This plate closes the video bay under a small quadcopter and takes its landings. 2,000 a year.

Origin at the rotors' centre, y rearward. It hangs on two M3 screws at (0, -35.5) and (0, 35.5) mm, against bosses 6.3 mm across. A video unit of 37 g, up to 33 mm square, stands on it, centred at (0, 4) and turned 45°. Its M2 holes form a square of either 25.5 or 20 mm, and both must fit. A foam foot is glued underneath and ends 4 mm short of each M3 screw.

A landing brings 47 N, which acts up to 12 mm ahead of the origin and is shared by the two screws. Air for the rotors passes on both sides, so cover no more than the unit needs. Dry use.

Two screws 71 mm apart and a turned square between them suggest the outline: a diamond under the video unit with a neck to each screw. The plate is about 59 mm wide and 80 mm long, so it covers little of the airflow.

It is 2 mm phenolic laminate, routed and drilled. The laminate insulates under the electronics. The necks are 18 mm wide. The front screw takes 47 x 47.5/71 = 31 N of the landing, and the plate widens 17.5 mm behind it: 550 N·mm over 12 mm³ is 46 MPa, without counting the foam under the neck.

Both hole squares lie on the plate's axes, 18.0 and 14.1 mm from their centre, drilled 2.2 mm. The M3 holes are 3.2 mm with 4.5 mm from centre to edge. There is an 11 mm hole in the middle. Radii of 7 mm ease the corners where the necks meet the diamond.

The model, in FreeCAD:

```python
"""Bottom plate."""

from math import cos, pi, sin, sqrt, tan

import FreeCAD as App
import Part
from FreeCAD import Vector

CENTRE_Y = 35.5
BAY_POSTS = [(0, -CENTRE_Y), (0, CENTRE_Y)]
M2_CLEAR = 2.2
M3_CLEAR = 3.2
BOTTOM_T = 2
VIDEO_Y, BOTTOM_REACH, BOTTOM_RIM, BOTTOM_NECK = 4, 31, 4.5, 9
VIDEO_PATTERNS = (25.5, 20)  # M2 squares of video units, turned 45 degrees
VENT_D = 11


def rounded(corners):
    """A face from corners (x, y, radius)."""
    points = [Vector(x, y, 0) for x, y, _ in corners]
    arcs = []
    for i, (x, y, radius) in enumerate(corners):
        point = points[i]
        back = (points[i - 1] - point).normalize()
        ahead = (points[(i + 1) % len(points)] - point).normalize()
        half_angle = back.getAngle(ahead) / 2
        setback = radius / tan(half_angle)
        middle = (back + ahead).normalize() * (radius / sin(half_angle) - radius)
        arcs.append((point + back * setback, point + middle, point + ahead * setback))
    edges = []
    for i, arc in enumerate(arcs):
        edges.append(Part.Arc(*arc).toShape())
        edges.append(Part.makeLine(arc[2], arcs[(i + 1) % len(arcs)][0]))
    return Part.Face(Part.Wire(edges))


def both_sides(corners):
    return [(-x, y, r) for x, y, r in reversed(corners) if x] + corners


VIDEO_HOLES = [(side / sqrt(2) * cos(k * pi / 2), VIDEO_Y + side / sqrt(2) * sin(k * pi / 2)) for side in VIDEO_PATTERNS for k in range(4)]


def bottom_outline(end):
    half, reach = BOTTOM_NECK, BOTTOM_REACH
    return rounded(both_sides([(half, -end, 4), (half, VIDEO_Y + half - reach, 7), (reach, VIDEO_Y, 4),
                               (half, VIDEO_Y + reach - half, 7), (half, end, 4)]))


plate = bottom_outline(CENTRE_Y + BOTTOM_RIM).extrude(Vector(0, 0, BOTTOM_T))
holes = [Part.makeCylinder(VENT_D / 2, BOTTOM_T, Vector(0, VIDEO_Y, 0))]
holes += [Part.makeCylinder(M3_CLEAR / 2, BOTTOM_T, Vector(x, y, 0)) for x, y in BAY_POSTS]
holes += [Part.makeCylinder(M2_CLEAR / 2, BOTTOM_T, Vector(x, y, 0)) for x, y in VIDEO_HOLES]

result = plate.cut(holes)
Part.show(result)
```
